At a robot's carrier pivots, bearing inner rings must be clamped along a shaft with about 7 kN. Design what does the clamping; it should also keep spray off the outermost bearing.

Datum: that bearing's outer face, counting outward. The shaft has an M25 x 1 thread from 0.5 to 5.5 mm. The inner ring is 30.4 mm outside; the outer ring around it turns with the forearm. The forearm's end has a 34 mm opening from 0.5 to 3 mm, and its face is at 3 mm. A cheek fixed to the shaft stands at 6 mm, but is fitted later. A tool has to reach the part from the side, between the forearm's face and where the cheek will be. The area is hosed down. Make 400 a year.

Only 6 mm lies between bearing and cheek, so clamping and shielding go into one nut, 5.5 mm thick, with an M25 x 1 thread. It leaves 0.5 mm to the cheek.

The nut touches the bearing with a land of 28.5 mm, inside the inner ring's 30.4. Beyond the first 0.5 mm it widens to 33 mm and fills the forearm's 34 mm opening with a gap of 0.5 mm all round. That narrow ring gap keeps most spray off the seal.

The last 2.5 mm stand outside the forearm's face and carry a hexagon of 30 mm across flats for a thin spanner. Its corners are turned down to 33 mm, so the nut can be made from one round.

Such a low hexagon needs a strong metal, and the place is wet: quenched and tempered 420 stainless, turned, threaded and then milled on the flats.

The part in OpenSCAD (millimetres):

```openscad
// Foot nut. M25 x 1. Clamps a foot's inner rings against the carrier shaft's shoulder, and shields the outer bearing; z = 0 bears on the ring.

$fn = 96;
eps = 0.01;

FOOT_BEARING = [25, 42, 9];
SIDE_GAP = 3;  // between neighbouring links
LIP = 3;  // shoulder behind a bearing
SHIELD_GAP = 0.5;
FOOT_GAP_D = 34;
FOOT_RING_D = 28.5;
FOOT_NUT_FLATS = 30;
FOOT_NUT_D = FOOT_GAP_D - 2 * SHIELD_GAP;
FOOT_NUT_T = LIP + SIDE_GAP - SHIELD_GAP;
CHAMFER = 0.3;

bore = FOOT_BEARING[0];

// The turned shape, with its bore.
module turned() {
    rotate_extrude()
        polygon([
            [bore / 2, 0],
            [FOOT_RING_D / 2, 0],
            [FOOT_RING_D / 2, SHIELD_GAP],
            [FOOT_NUT_D / 2 - CHAMFER, SHIELD_GAP],
            [FOOT_NUT_D / 2, SHIELD_GAP + CHAMFER],
            [FOOT_NUT_D / 2, FOOT_NUT_T - CHAMFER],
            [FOOT_NUT_D / 2 - CHAMFER, FOOT_NUT_T],
            [bore / 2, FOOT_NUT_T]
        ]);
}

// The hexagon, above a round flange.
module blank() {
    translate([0, 0, -eps]) {
        cylinder(d = FOOT_NUT_FLATS / cos(30), h = FOOT_NUT_T + 2 * eps, $fn = 6);
        cylinder(d = FOOT_NUT_D + 3, h = LIP + eps);
    }
}

intersection() {
    turned();
    blank();
}
```
